On the outside of a tap changer's insulating cylinder, each tap has a terminal and, 62 mm above it, a screw that holds a ring inside. This part lies under both fixings and screens their edges in the transformer's oil.

- Cylinder: 400 mm outside diameter, wall 10 mm.
- Terminal: 20 mm stem, conical washer 30 × 2 mm, M20 nut 30 mm across flats and 10 mm thick. A spanner must still reach the nut.
- Screw: 10 mm shoulder, 16 mm long, head 16 mm across. The shoulder has to end 1 mm inside the bore.
- An O-ring lies in a countersink round each hole, 29 and 17 mm wide at the surface. The part must cover and squeeze both.
- The screw must sit at the terminal's potential. Neighbouring taps are 36° away; each step is 1,500 V.
- Oil at up to 100 °C.
- Volume: 9,000 a year.

At 9,000 a year a die pays, and the shape draws straight out of it, so the shield is die-cast in aluminium A380. The metal also joins screw and terminal electrically.

It is an oblong dish of 106 × 44 mm. The back is hollowed to the cylinder's 200 mm radius, so it lies flat on the wall and closes both countersinks over their O-rings.

The floor is 5 mm thick because the screw asks for it: 16 mm of shoulder less 10 mm of wall and 1 mm inside the bore. The rim rises 4 mm above the floor, past the washer and the foot of the nut, and is rounded 1.2 mm on both edges. The upper 8 mm of the nut stays free for the spanner. The recess is about 37 mm wide, which clears the nut's 34.6 mm corners.

For the die, the outside has 2° of draft, the recess 10° and the holes 3°. At their narrow ends the holes measure 20.6 and 10.5 mm.

CAD program (OpenSCAD, mm):

```openscad
// Tap shield, laid on its back: z points out of the cylinder's wall, and x down along it.
// The origin lies on the wall's surface, midway between terminal (+x) and screw (-x);
// TAP_Z and CAM_Z are their heights from there.

$fn = 96;

DRAFT = 1.5;
SLOPE = tan(DRAFT);
TUBE_R = 200;
WALL_HOLE = 10.2;
TAP_Z = -31;
CAM_Z = 31;
SHIELD_W = 44;
SHIELD_RIM = 9;
SHIELD_FLOOR = 5;
STEM_D = 20;

OUTER_TAPER = 2;
INNER_TAPER = 10;
RIM_FILLET = 1.2;
FLOOR_FILLET = 1;
eps = 0.01;

function arc(centre, r, from, to, steps = 16) =
    [for (i = [0:steps])
        let (a = from + (to - from) * i / steps)
        centre + r * [cos(a), sin(a)]];

// Hollows the back of a fitting to lie on the cylinder.
module saddle() {
    translate([0, 0, -TUBE_R])
        rotate([0, 90, 0])
            cylinder(h = 400, r = TUBE_R, center = true, $fn = 720);
}

// Its pin tapers by 3 degrees, to this diameter at the far end.
module cored_hole(place, diameter, depth) {
    translate(place - [0, 0, depth])
        cylinder(h = depth + eps,
                 r1 = diameter / 2,
                 r2 = diameter / 2 + 2 * SLOPE * (depth + eps));
}

// Half section of the outside, with its rounded rim.
module outer_profile() {
    top_r = SHIELD_W / 2 - (SHIELD_RIM + 2) * tan(OUTER_TAPER);
    polygon(concat(
        [[0, -2], [SHIELD_W / 2, -2]],
        arc([top_r - RIM_FILLET * tan(45 - OUTER_TAPER / 2), SHIELD_RIM - RIM_FILLET],
            RIM_FILLET, OUTER_TAPER, 90),
        [[0, SHIELD_RIM]]
    ));
}

// Half section of the hollow, flared at the rim and rounded at the floor.
module inner_profile() {
    rim_r = SHIELD_W / 2 - 3;
    floor_r = rim_r - (SHIELD_RIM - SHIELD_FLOOR) * tan(INNER_TAPER);
    k = tan(45 - INNER_TAPER / 2);
    flare_r = rim_r + RIM_FILLET * k;
    polygon(concat(
        [[0, SHIELD_FLOOR]],
        arc([floor_r - FLOOR_FILLET * k, SHIELD_FLOOR + FLOOR_FILLET],
            FLOOR_FILLET, -90, -INNER_TAPER),
        arc([flare_r, SHIELD_RIM - RIM_FILLET],
            RIM_FILLET, 180 - INNER_TAPER, 90),
        [[flare_r, SHIELD_RIM + eps], [0, SHIELD_RIM + eps]]
    ));
}

// A dished screen round the fixings in the wall.
module shield(length) {
    difference() {
        hull()
            for (x = [-length / 2, length / 2])
                translate([x, 0, 0])
                    rotate_extrude() outer_profile();

        union() {
            for (x = [-length / 2, length / 2])
                translate([x, 0, 0])
                    rotate_extrude() inner_profile();
            rotate([90, 0, 90])
                linear_extrude(height = length, center = true) {
                    inner_profile();
                    mirror([1, 0]) inner_profile();
                }
        }

        saddle();
    }
}

difference() {
    shield(CAM_Z - TAP_Z);
    cored_hole([-TAP_Z, 0, SHIELD_FLOOR], STEM_D + 0.5, SHIELD_FLOOR + 1);
    cored_hole([-CAM_Z, 0, SHIELD_FLOOR], WALL_HOLE + 0.2, SHIELD_FLOOR + 1);
}
```
